Please design the motor pinion for a small brush gearbox. All heights are from the free end of the motor's shaft.

The shaft is 2 mm, with a 2.1 mm straight knurl from 2.6 to 4.6 mm. The motor's boss begins at 5.4 mm. Motor and pinion go in together through a 6.3 mm hole.

The pinion drives an acetal wheel of 53 teeth, module 0.4, 20 degrees, profile shift -0.35, at a ratio of 5.3. The wheel's face lies from 0.5 to 2.8 mm. It slides into mesh from the shaft's free end. The axes stand 12.66 mm apart and close to 12.6 under load.

The motor turns at 4,000 rpm with 1.5 mN m, and stalls at 10 mN m. The mesh is greased once, for life. We use 400,000 a year.

A ratio of 5.3 against 53 teeth fixes 10 teeth. With so few, the roots are thin, so I use a profile shift of +0.35, which also matches the wheel's. That leaves 0.6 mm of material between roots and bore.

I mould it in nylon, which is tough enough for a press fit and is a different plastic from the acetal wheel. The bore is 1.95 mm for the 2 mm shaft. A hub of 5.4 mm covers 1.2 mm of the 2 mm knurl and still passes the 6.3 mm hole. The rest of the knurl lies under the teeth, most of it beyond the wheel's face.

The teeth are 3.4 mm long, so they overlap the wheel on both sides. Their free ends have a 0.3 mm chamfer where the wheel slides in. At 5 mm overall, flush with the shaft's end, the pinion stays 0.4 mm clear of the motor's boss.

The part in CadQuery (millimetres):

```python
"""Pinion."""

from math import acos, cos, degrees, pi, radians, sin, tan
import cadquery as cq


def polar(radius, angle):
    return radius * cos(radians(angle)), radius * sin(radians(angle))


PRESSURE_ANGLE = 20
FAST_MODULE = 0.4
PINION_TEETH = 10
SHIFT = 0.35  # profile shift, plus on the pinions and minus on the wheels
DEDENDUM = 1.4
PINION_THINNING = 0.02
LEAD_IN = 0.3
PINION_LENGTH, PINION_BORE, PINION_EDGE = 5, 1.95, 0.3  # pressed on until it is flush with the shaft's end
PINION_HUB_D, PINION_HUB_LENGTH = 5.4, 1.6  # the hub passes the pilot hole, and takes the knurl's pressure


def gear_plan(module, teeth, shift, thinning, dedendum=DEDENDUM):
    """Involute teeth with full root radii; the first tooth points along +x."""
    alpha = radians(PRESSURE_ANGLE)
    pitch_r = module * teeth / 2
    base_r, tip_r, root_r = pitch_r * cos(alpha), pitch_r + module * (1 + shift), pitch_r - module * (dedendum - shift)
    foot_r = max(base_r, root_r + 0.3 * module)

    def half_angle(r):
        roll = acos(min(base_r / r, 1))
        return degrees((pi / 2 + 2 * shift * tan(alpha) - thinning / module) / teeth + tan(alpha) - alpha - tan(roll) + roll)

    radii = [foot_r + (tip_r - foot_r) * k / 4 for k in range(5)]
    plan = cq.Workplane("XY")
    for tooth in range(teeth):
        angle, step = 360 * tooth / teeth, 360 / teeth
        rising = [polar(r, angle - half_angle(r)) for r in radii]
        falling = [polar(r, angle + half_angle(r)) for r in reversed(radii)]
        plan = (
            plan.spline(rising)
            .threePointArc(polar(tip_r, angle), falling[0])
            .spline(falling)
            .threePointArc(polar(root_r, angle + step / 2), polar(foot_r, angle + step - half_angle(foot_r)))
        )
    return plan.close()


tip_r, hub_z = FAST_MODULE * (PINION_TEETH / 2 + 1 + SHIFT), PINION_LENGTH - PINION_HUB_LENGTH

# The teeth are chamfered where the wheel slides in
tooth_chamfer = (
    cq.Workplane("XZ")
    .polyline([(tip_r - PINION_EDGE, 0), (tip_r + PINION_EDGE, 0), (tip_r + PINION_EDGE, 2 * PINION_EDGE)])
    .close()
    .revolve(360, (0, 0, 0), (0, 1, 0))
)

result = (
    gear_plan(FAST_MODULE, PINION_TEETH, SHIFT, PINION_THINNING)
    .extrude(hub_z)
    .cut(tooth_chamfer)
    .union(cq.Workplane("XY").workplane(offset=hub_z).circle(PINION_HUB_D / 2).extrude(PINION_HUB_LENGTH))
    .faces(">Z")
    .workplane(origin=(0, 0, PINION_LENGTH))
    .hole(PINION_BORE)
    .faces(">Z")
    .edges(cq.selectors.RadiusNthSelector(0))
    .chamfer(LEAD_IN)
)
```
